- Carries the neutral, 63 A continuous, straight through a protector between two screw terminals. 200,000 a year.
- Datum: midpoint between the terminals; y along the bar, x across.
- Terminals at y = ±35: M5 screws press on the bar's top. Each sits in a cage 7.2 mm wide inside, from 5.5 mm behind the screw to 4.5 mm in front. The cage leaves 2.5 mm of height for the bar.
- Supports: moulded walls at y = ±28.5, about 1.3 mm thick, with notches 6.9 mm wide. They must take the pull of the wires.
- Housing wall at x = -5.5.
- A circuit board's face lies at x = +8.4. Keep 2.5 mm clear of it.
- A thin supply lead is soldered on near y = 19, on the board's side.
- Strip comes in stock gauges. Warm, dry air inside a closed housing.

A flat blank does the whole job, so the bar is stamped from hard copper strip of 2.28 mm gauge and tinned for the terminals and the solder.

The ends are tongues 6.6 mm wide, which pass the notches and the cages and end flush with the cage fronts at y = ±39.5. Between the walls the bar widens to 8 mm, only toward the housing wall, so the board's side stays clear. That gives 18.2 mm² and 3.5 A/mm². Over the 70 mm between screws the resistance is about 0.07 milliohm, or 0.3 W.

The widening also forms a sloped shoulder just inside each wall. It can't pass the notch, so a pull on either wire ends there.

A lug 2.3 mm wide and 2.2 long at y = 19.4 takes the lead and keeps 2.9 mm from the board. All corners have 1 mm radii for the die.

CAD program (build123d, mm):

```python
"""Neutral bar."""

from build123d import *

CROSS_Y = 28.5
TERM_Y = 35
CAGE_FRONT = 4.5
BAR_T = 2.28
TONGUE_W = 6.6
NEUTRAL_W = 8
LUG_L = 2.2
NEUTRAL_LUG_W = 2.3
NEUTRAL_LUG_Y = 19.4
TONGUE_ROOT, TONGUE_TIP = CROSS_Y - 1.2, TERM_Y + CAGE_FRONT
CUT = Mode.SUBTRACT


def strap(points, thickness, radius, holes=()):
    """A flat stamping with rounded corners; holes are (x, y, d)."""
    with BuildPart(mode=Mode.PRIVATE) as part:
        with BuildSketch() as blank:
            Polygon(*points, align=None)
            fillet(blank.vertices(), radius)
            for x, y, d in holes:
                with Locations((x, y)):
                    Circle(d / 2, mode=CUT)
        extrude(amount=thickness)
    return part.part


a, b = TONGUE_W / 2, TONGUE_W / 2 - NEUTRAL_W
half = [(a, TONGUE_TIP), (-a, TONGUE_TIP), (-a, TONGUE_ROOT + 0.3), (b, TONGUE_ROOT - 0.6)]
start, end = NEUTRAL_LUG_Y - NEUTRAL_LUG_W / 2, NEUTRAL_LUG_Y + NEUTRAL_LUG_W / 2
lug = [(a, start), (a + LUG_L, start), (a + LUG_L, end), (a, end)]

result = strap(half + [(x, -y) for x, y in reversed(half)] + lug, BAR_T, 1)
```
